Design the lower half of a wall-mounted push button station, 100,000 a year, for dusty and splashed workshops (IP54, V-0 plastic if plastic). The upper half meets it 29.5 mm above the wall on a 74 x 115 mm outline with 5 mm corners; four ST3.5 screws come down at x ±29.5, y ±49.5 and end 18.4 mm above the wall, and a seal in a groove 1.5 mm wide waits 1 mm above the joint and wants 0.4 mm of squeeze, its centre line 1.9 mm inside the outline but stepping in to x ±22.6 round the screws, from y 42.6 at the two corners where x and y differ in sign and from y 30.1 at the other two. Contact blocks hang inside over x ±22, y ±28, down to 8 mm above the wall; the part also needs two M4 wall screws, carries 110 N from the buttons, and takes an M20 gland with a 27 mm locknut at either end, closed until needed.

The part must seal, hold six screws and offer two closed cable entries. I mould it in ABS V0 with 2.5 mm walls, parted at the rim.

The lid screws' bosses hang in chambers cored from below, and the wall screws pass through wells open from above. Both lie outside the seal line, so their holes can't leak into the room. The pilots are 12 mm deep and take 11.1 mm of screw. A tongue 1.2 mm wide and 1.4 mm high gives the seal its 0.4 mm of squeeze.

Each end has a knockout, made by a slide: a V score 20.6 mm across at the root leaves a skin of about 0.45 mm. Its centre is 15.3 mm up, so a 27 mm locknut reaches down to 1.8 mm. The floor's top is at 3.5 mm, so a trough drops it to 1.5 mm there. Four feet, 1 mm high, keep the trough's underside off the wall.

The part in CadQuery (millimetres):

```python
"""Base."""

from math import radians, tan
import cadquery as cq

DRAFT = 0.5
ROOT_R = 0.5  # inside corners of mouldings
BOX_W = 74
BOX_L = 115
BOX_R = 5
SEAM = 29.5
WALL = 2.5
LID_WALL = 3.8
FOOT_W, FOOT_L, FOOT_H = 15.5, 24.5, 1
SCREW_X, SCREW_Y = 29.5, 49.5
SCREW_HOLE = 3.9
BOSS_D = 7
PILOT_D = 2.8
PILOT_H = 12
CORNER_W, CORNER_L, MOUNT_L = 10, 10.5, 10  # chambers for the lid screws and the wall screws, outside the seal
TONGUE_W = 1.2
TONGUE_H = 1.4
KNOCKOUT_D, KNOCKOUT_PLUG, KNOCKOUT_RIM, KNOCKOUT_Z = 21, 18.8, 23.5, 15.3
GLAND_HOLE, SKIN, SCORE_W = 20.6, 0.45, 0.3  # root of the knockouts' V score, for an M20 or Pg 13.5 gland
TROUGH_W, TROUGH_L, TROUGH_Z, TROUGH_T = 18.5, 9, 1.5, 1.3  # holds the gland's locknut, up to 27 across flats
MOUNT_Y, MOUNT_D = 37, 4.5  # for two M4 wall screws with washers, through opposite feet


def lean(height, angle=DRAFT):
    return abs(height) * tan(radians(angle))


def drafted(sketch, start, end, angle=DRAFT, radius=0):
    """The sketch extruded from start to end, narrowing by the draft, its end rounded by the radius."""
    block = cq.Workplane("XY", origin=(0, 0, start)).placeSketch(sketch).extrude(end - start, taper=angle)
    if radius:
        block = block.faces(">Z" if end > start else "<Z").edges().fillet(radius)
    return block


def rectangle(x0, x1, y0, y1, radius=0):
    sketch = cq.Sketch().push([((x0 + x1) / 2, (y0 + y1) / 2)]).rect(abs(x1 - x0), abs(y1 - y0)).reset()
    if radius:
        sketch = sketch.vertices().fillet(radius).reset()
    return sketch


def disc(d, x=0, y=0):
    return cq.Sketch().push([(x, y)]).circle(d / 2).reset()


def corners(part):
    """A feature of one corner of the box, in all four."""
    return part.mirror("YZ", union=True).mirror("XZ", union=True)


def opposite(part):
    return part.union(part.rotate((0, 0, 0), (0, 0, 1), 180))


def box_outline():
    return rectangle(-BOX_W / 2, BOX_W / 2, -BOX_L / 2, BOX_L / 2, BOX_R)


def side_chamber(end, length, bend):
    """A cored room at the side wall; one corner, the farthest from the box's middle or the nearest, follows a bend of the walls"""
    x = BOX_W / 2 - WALL
    return rectangle(x - CORNER_W, x, end - length, end).vertices(bend).fillet(BOX_R - WALL).reset()


def corner_chamber():
    return side_chamber(BOX_L / 2 - WALL, CORNER_L, ">XY")


def mount_well():
    return side_chamber(MOUNT_Y + MOUNT_L / 2, MOUNT_L, "<XY")


def room(wall):
    """What lies within walls of this thickness. They pass inboard of all six screws; at each end the side that has
    no wall screw is the wires' way from the gland to the terminals"""
    x, y = BOX_W / 2 - wall, BOX_L / 2 - wall
    neck = x - WALL - CORNER_W
    low, high = WALL + CORNER_L - y, MOUNT_Y - MOUNT_L / 2 - wall
    half = [(neck, -y), (neck, low), (x, low), (x, high), (neck, high), (neck, y)]
    points = half + [(-px, -py) for px, py in half]
    inner = cq.selectors.BoxSelector((1 - x, 1 - y, -1), (x - 1, y - 1, 1))
    return (
        cq.Sketch()
        .polygon(points + points[:1])
        .vertices(inner).fillet(BOX_R - WALL + wall).reset()
        .vertices(cq.selectors.InverseSelector(inner)).fillet(BOX_R - wall).reset()
    )


def seal_tongue(width):
    outer, inner = (
        cq.Workplane("XY", origin=(0, 0, SEAM)).placeSketch(room(wall)).extrude(TONGUE_H)
        for wall in ((LID_WALL - width) / 2, (LID_WALL + width) / 2)
    )
    return outer.cut(inner)


def knockout():
    """A shallow recess and a V score round the plug; y is the distance from the box's middle."""
    wall = BOX_L / 2 - lean(SEAM - KNOCKOUT_Z)
    face, root = wall - 0.2, wall - WALL + SKIN
    return (
        cq.Workplane("XY", origin=(0, 0, KNOCKOUT_Z))
        .polyline([
            (0, face), (KNOCKOUT_PLUG / 2, face), (GLAND_HOLE / 2 - SCORE_W, root), (GLAND_HOLE / 2, root),
            (KNOCKOUT_D / 2, face), (KNOCKOUT_RIM / 2, face), (KNOCKOUT_RIM / 2, BOX_L / 2), (0, BOX_L / 2),
        ])
        .close()
        .revolve(360, (0, 0, 0), (0, 1, 0))
    )


floor, boss_end = FOOT_H + WALL, SEAM - PILOT_H - 1.5
trough = (-TROUGH_W / 2, TROUGH_W / 2, BOX_L / 2 - WALL - TROUGH_L, BOX_L / 2 - WALL)
trough_outside = (trough[0] - TROUGH_T, trough[1] + TROUGH_T, trough[2] - TROUGH_T, trough[3] + TROUGH_T)
lead_in = cq.Workplane(
    obj=cq.Solid.makeCone(PILOT_D / 2, SCREW_HOLE / 2, 0.8, pnt=cq.Vector(SCREW_X, SCREW_Y, SEAM - 0.8))
)

base = drafted(box_outline(), SEAM, 0)
# relief between the four feet
base = base.cut(cq.Workplane("XY").rect(BOX_W - 2 * FOOT_W, BOX_L).extrude(FOOT_H))
base = base.cut(cq.Workplane("XY").rect(BOX_W, BOX_L - 2 * FOOT_L).extrude(FOOT_H))
base = base.cut(drafted(room(WALL), SEAM, floor, radius=1.2))
base = base.union(seal_tongue(TONGUE_W))
base = base.cut(corners(drafted(corner_chamber(), 0, SEAM - WALL, radius=ROOT_R)))
base = base.union(corners(drafted(disc(BOSS_D, SCREW_X, SCREW_Y), SEAM - WALL, boss_end)))
base = base.cut(corners(drafted(disc(PILOT_D + lean(PILOT_H), SCREW_X, SCREW_Y), SEAM, SEAM - PILOT_H)))
base = base.cut(corners(lead_in))
base = base.cut(opposite(drafted(mount_well(), SEAM, floor, radius=ROOT_R)))
base = base.cut(opposite(drafted(disc(MOUNT_D, SCREW_X, MOUNT_Y), 0, floor, angle=-DRAFT)))
base = base.union(opposite(drafted(rectangle(*trough_outside, radius=TROUGH_T), FOOT_H, TROUGH_Z - TROUGH_T)))
base = base.cut(opposite(drafted(rectangle(*trough), SEAM, TROUGH_Z)))
base = base.cut(opposite(knockout()))

result = base
```
